A foot-pumped ram lifts the deck of a cart. Its rear end hangs on a 15.8 mm cross pin, made for 16 mm holes, and this part, used as a pair, holds that pin under the chassis. Datum: the pin's axis, with the ram pointing forward.
- The chassis plate's underside is 62 mm above the pin and ends 32 mm ahead of it.
- Below that plate runs a cross beam, 25 mm deep, from 8 mm behind the pin to 32 mm ahead.
- The hydraulic unit's outer faces are 38 mm either side of the middle. Stay within 50 mm of the middle and no lower than 30 mm below the pin.
- The unit pushes the pin backward and down with 26 kN in all, at 16 degrees to the floor.
- Both holes must line up. 600 are needed a year.

Each lug takes 13 kN, of which 12.5 kN acts backward, so it works as a short cantilever under the chassis. Laser-cut 6 mm S355 is enough. At the beam's underside, 37 mm above the pin, the lug is 66 mm deep. It sees 12.5 kN × 37 mm = 463 N m there, about 106 MPa. The pin presses on its hole with 13,000 / (15.8 × 6) = 137 MPa.

The upper edge has a 40 × 25 mm notch that fits round the beam. The lug can therefore be welded to the beam's rear and lower faces as well as to the plate behind it, and the push goes into the beam instead of bending the thin plate. From there the outline narrows to a 20 mm radius round the pin, which leaves 12 mm of metal beside the finished hole.

The pair is reamed in line to 16 mm after welding, because weld shrinkage would otherwise set the two holes askew. A hole cut at the finished 16 mm would leave the reamer nothing to cut. The laser therefore cuts it to 15 mm, as the model shows it, which leaves 0.5 mm all round.

The model, in CadQuery:

```python
"""Pump lug, lying flat: the pin's axis is Z, X points forward and Y up."""

import math
import cadquery as cq

CASTOR_H = 130
BEAM_TUBE = (40, 25, 4, 6)
CASTOR_PLATE_X = -196
PIN_D = 16
PUMP_X, PUMP_Z = -228, 68
PUMP_LUG_T = 6
PUMP_LUG_HOLE = PIN_D - 1  # as the laser cuts it; the pair is reamed in line to PIN_D after welding


def tangent_point(x, y, r, side):
    """Where the tangent from (x, y) touches a circle of radius r at the origin; side 1 is anticlockwise of the point, -1 clockwise."""
    a = math.atan2(y, x) + side * math.acos(r / math.hypot(x, y))
    return r * math.cos(a), r * math.sin(a)


top, front = CASTOR_H - PUMP_Z, CASTOR_PLATE_X - PUMP_X
right = tangent_point(front, top - BEAM_TUBE[1] - 8, 20, -1)
left = tangent_point(-36, top - 20, 20, 1)

lug = (
    cq.Workplane("XY")
    .moveTo(*right)
    .lineTo(front, top - BEAM_TUBE[1] - 8)
    .lineTo(front, top - BEAM_TUBE[1])
    .lineTo(front - BEAM_TUBE[0], top - BEAM_TUBE[1])
    .lineTo(front - BEAM_TUBE[0], top)
    .lineTo(-36, top)
    .lineTo(-36, top - 20)
    .lineTo(*left)
    .threePointArc((0, -20), right)
    .close()
    .moveTo(0, 0)
    .circle(PUMP_LUG_HOLE / 2)
    .extrude(PUMP_LUG_T)
)

result = lug
```
